A humanoid's torso tilts on one joint at the top of a leaning strut. This part joins the strut to that joint's drive.

Datum: the strut's centreline at its top end. z runs up the strut, x crosswise.

- Strut: aluminium box section, 76.2 mm (x) by 50.8 mm, walls 3.175 mm. The joint to it is permanent.
- Drive: its axis runs along x at z = 65. Its flange is 115 mm across and bears at x = 21, with a 94 mm body that passes toward −x. Nine M4 screws come through the flange, on a 102 mm circle of twelve places. One place lies under the axis, 5° off the strut's line toward +y.
- An 8 mm cable enters the strut at x = −22 and needs a lined hole.
- The drive's torque peaks at 160 N·m. The torso also sways sideways, so stiffness counts.
- The drive's axis must be square to the strut.
- 10 a year.

The joint to the strut is permanent and must be stiff, so it is welded. That rules out 7075, which welds badly. The head is milled from one block of 6061.

A 6 mm cap closes the box section's end, and a 4 mm spigot under it centres the head for welding. From the cap rises a plate 16 mm thick and 50.8 mm wide, which ends in a ring 115 mm across for the drive. At its root the pitch torque gives 160,000 / (16 × 50.8² / 6) = 23 MPa. The thickness is there mainly against sideways sway.

Welding pulls the metal, so the 94 mm bore and the flange's seat are machined afterwards, square to the strut. The twelve M4 threads are blind, since the ring is thick enough.

The cable passes through an 11 mm hole in the cap, beside the plate. The spigot is pocketed there, so the cable has room to turn into the strut.

CAD program (build123d, mm):

```python
"""Strut head. z = 0 lies 240.16 under the strut's top end, the brief's datum. Its cap closes the tube, and its ring holds the module of waist pitch."""

import math
from collections import namedtuple
from build123d import *

WAIST_Y, BALL_Z = -75, 1095
CHEST_Y, WAIST_PITCH_Z = 100, 1345
Gear = namedtuple("Gear", "size od flange pcd holes screw body depth out length bore shaft face out_pcd out_holes out_screw input in_pcd rated peak grams ratio", defaults=[100])
Cup = namedtuple("Cup", "od flange pcd holes screw out face out_pcd out_holes out_screw rated peak ratio")
Motor = namedtuple("Motor", "od stack length gap_d bore rim torque peak grams")
Module = namedtuple("Module", "gear motor can_flange wall_z")
HIP_MOTOR = Motor(85, 13, 24, 63, 51, 2.2, 1.4, 3.9, (334, 120))
MODULES = {
    "32L": Module(Cup(110, 14, 100, 12, 5, 54.5, 84, 57, 12, 5, 178, 300, 120), Motor(85, 23, 34, 63, 51, 2.2, 2.4, 6.7, (461, 191)), 3.5, -46.5),
    32: Module(Cup(110, 14, 100, 12, 5, 54.5, 84, 57, 12, 5, 145, 300, 160), HIP_MOTOR, 3.5, -36.5),
    25: Module(Gear(25, 115, 9, 102, 12, 4, 90, 27.5, 21, 55.5, 29, 35, 76, 57, 12, 4, 42, 35.5, 87, 204, (1428, 420, 200)), HIP_MOTOR, 7, -63),
    20: Module(Gear(20, 95, 8, 84, 12, 3, 74, 25.5, 19, 51.5, 21, 26, 62, 46, 8, 4, 34, 27.5, 40, 82, (938, 276, 120)), Motor(70, 10, 20, 51, 40, 2, 0.75, 2.1, (193, 72)), 5, -61),
    17: Module(Gear(17, 84, 7, 74, 12, 3, 64, 28.5, 20, 56.5, 19, 24, 54, 40, 12, 3, 32, 25.5, 24, 54, (680, 200, 100)), Motor(60, 10, 19, 43, 33, 1.8, 0.5, 1.4, (140, 54)), 5, -64.5),
    14: Module(Gear(14, 69, 7, 63, 8, 2.5, 54, 26, 19, 52.5, 14, 18, 45, 34, 8, 3, 27, 20.5, 7.8, 28, (455, 142, 74)), Motor(50, 8, 16, 35, 26, 1.6, 0.25, 0.7, (85, 33)), 5, -48.5),
}
CUP_SIZES = ("32L", 32)
CUP_CAN_D = 90
CAN_WALL = 2
CABLE_WAY = 11
LEAD_IN = 0.5
CLEAR = {2: 2.4, 2.5: 2.9, 3: 3.4, 4: 4.5, 5: 5.5, 6: 6.6, 8: 8.5}
PITCH = {2: 0.4, 2.5: 0.45, 3: 0.5, 4: 0.7, 5: 0.8, 6: 1, 8: 1.25}
STRUT_TUBE, STRUT_WALL, STRUT_X = (76.2, 50.8), 3.175, (5, 21)  # a closed section, for the torso's sideways sway; and the faces of the ring at its head
STRUT_CAP, STRUT_SPIGOT, STRUT_WAY_X = (59, 6), 4, -22  # the cap: how far under the pitch axis, and how thick
WAIST_PLATE_GRIP = 11
TOP, SIDE, FRONT = Plane.XY, Plane.YZ, Plane.XZ  # sketches in (x, y), (y, z) and (x, z)
CUT = Mode.SUBTRACT
CENTRE = ((0, 0),)


def polar(r, angle, x=0, y=0):
    return x + r * math.cos(math.radians(angle)), y + r * math.sin(math.radians(angle))


def bolt_circle(pcd, count, start=0, x=0, y=0):
    return [polar(pcd / 2, start + k * 360 / count, x, y) for k in range(count)]


def outline(*corners):
    """A polygon; a corner (x, y, r) is rounded to r."""
    points, turns = [Vector(c[0], c[1]) for c in corners], []
    for k, (p, corner) in enumerate(zip(points, corners)):
        r = corner[2] if len(corner) > 2 else 0
        a, b = (points[k - 1] - p).normalized(), (points[(k + 1) % len(points)] - p).normalized()
        half = math.radians(a.get_angle(b)) / 2
        turns.append((p + a * (r / math.tan(half)), p + (a + b).normalized() * (r / math.sin(half) - r), p + b * (r / math.tan(half))) if r else (p, None, p))
    edges = []
    for (start, middle, end), following in zip(turns, turns[1:] + turns[:1]):
        edges += [Edge.make_three_point_arc(start, middle, end)] if middle is not None else []
        edges += [Edge.make_line(end, following[0])] if (end - following[0]).length > 1e-6 else []
    return Face(Wire(edges))


def oblong(u0, u1, v0, v1, r=0):
    return outline((u0, v0, r), (u1, v0, r), (u1, v1, r), (u0, v1, r))


def centred(w, h, r=0, u=0, v=0):
    return oblong(u - w / 2, u + w / 2, v - h / 2, v + h / 2, r)


def disc(r, x=0, y=0):
    return Face(Wire.make_circle(r, Plane((x, y, 0))))


def blended(r, first, *others):
    """Outlines joined into one, with the inside corners rounded for the cutter."""
    face = first.fuse(*others).clean().faces()[0]
    return face.fillet_2d(r, [v for v in face.vertices() if sum(face.is_inside((*polar(0.5, a, v.X, v.Y), 0)) for a in range(5, 360, 10)) > 19])


def level(plane, at):
    """The sketch plane moved to that x, y or z."""
    return plane.offset(-at if plane is FRONT else at)


def prism(plane, sketch, start, end, mode=Mode.ADD):
    way = level(plane, end).origin - level(plane, start).origin
    extrude(level(plane, start) * sketch, way.length, way.normalized(), mode=mode)


def turned(profile, plane=TOP, points=CENTRE, mode=Mode.ADD):
    """A profile of (radius, level) corners, revolved about the plane's normal at each point."""
    sign = -1 if plane is FRONT else 1
    solid = Solid.revolve(Plane.XZ * outline(*dict.fromkeys((c[0], sign * c[1], *c[2:]) for c in profile)), 360, Axis.Z)
    add([solid.moved(plane.location * Pos(u, v)) for u, v in points], mode=mode)


def boss(plane, points, d, start, end, mode=Mode.ADD):
    turned([(0, start), (d / 2, start), (d / 2, end), (0, end)], plane, points, mode)


def holes(plane, points, d, start, end):
    boss(plane, points, d, start, end, CUT)


def seat(plane, points, d, start, end):
    """A bore with a lead-in at its start."""
    way = math.copysign(LEAD_IN, end - start)
    turned([(0, start), (d / 2 + LEAD_IN, start), (d / 2, start + way), (d / 2, end), (0, end)], plane, points, CUT)


def tapped(plane, points, d, start, end):
    """Blind threads, with the drilled run-out under them."""
    core, floor = (d - PITCH[d]) / 2, end + math.copysign(2 * PITCH[d], end - start)
    turned([(0, start), (d / 2, start), (d / 2, end), (core, end), (core, floor), (0, floor)], plane, points, CUT)


STRUT_LEAN = math.degrees(math.atan2(CHEST_Y - WAIST_Y, WAIST_PITCH_Z - BALL_Z))
STRUT_L = math.hypot(CHEST_Y - WAIST_Y, WAIST_PITCH_Z - BALL_Z)
STRUT = Pos(0, WAIST_Y, BALL_Z) * Rot(-STRUT_LEAN, 0, 0)  # z runs up the strut


def can_d(size):
    return CUP_CAN_D if size in CUP_SIZES else MODULES[size].gear.body + 2 * CAN_WALL


def flange_holes(size):
    """The holes whose screws hold the module together, and those that hold it in its link."""
    g = MODULES[size].gear
    points = bolt_circle(g.pcd, g.holes)
    return points[1::4], [p for k, p in enumerate(points) if k % 4 != 1]


Seat = namedtuple("Seat", "size at clock grip skip brake bend", defaults=[18])
TO_X = Rot(0, 90, 0)


def on_ring(size, face):
    """From a link's ring face to the module's seat."""
    return face + MODULES[size].can_flange


WAIST_PITCH = Seat(25, Pos(on_ring(25, STRUT_X[1]), CHEST_Y, WAIST_PITCH_Z) * TO_X, 0, WAIST_PLATE_GRIP, (), True)


def bore_for(where, thick, frame=Pos()):
    """A link's bore for a module's can, and the threads or holes for its screws."""
    g, face, plane = MODULES[where.size].gear, -MODULES[where.size].can_flange, Plane(frame * where.at)
    seat(plane, CENTRE, can_d(where.size), face, face - thick)
    if where.size in CUP_SIZES:
        holes(plane, flange_holes(where.size)[1], CLEAR[g.screw], face, face - thick)
    elif thick > 13:
        tapped(plane, bolt_circle(g.pcd, g.holes), g.screw, face, face - 2 * g.screw - 2.5)
    else:
        holes(plane, bolt_circle(g.pcd, g.holes), g.screw, face, face - thick)


STRUT_BORE = [size - 2 * STRUT_WALL for size in STRUT_TUBE]
STRUT_TOP = STRUT_L - sum(STRUT_CAP)

deep, cap, low = STRUT_TUBE[1] / 2, STRUT_TOP + STRUT_CAP[1], STRUT_TOP - STRUT_SPIGOT
with BuildPart() as head:
    prism(SIDE, blended(7, oblong(-deep, deep, cap, STRUT_L), disc(MODULES[25].gear.od / 2, 0, STRUT_L)), *STRUT_X)
    prism(TOP, centred(*STRUT_TUBE), STRUT_TOP, cap)
    prism(TOP, centred(STRUT_BORE[0] - 0.1, STRUT_BORE[1] - 0.1, 2), low, STRUT_TOP)  # centres it in the tube for welding
    prism(TOP, oblong(3 - STRUT_BORE[0] / 2, -4, 3 - STRUT_BORE[1] / 2, STRUT_BORE[1] / 2 - 3, 7), low, STRUT_TOP + 2, CUT)
    holes(TOP, [(STRUT_WAY_X, 0)], CABLE_WAY, low, cap)
    bore_for(WAIST_PITCH, STRUT_X[1] - STRUT_X[0], STRUT.inverse())  # bored after welding

result = head.part
```
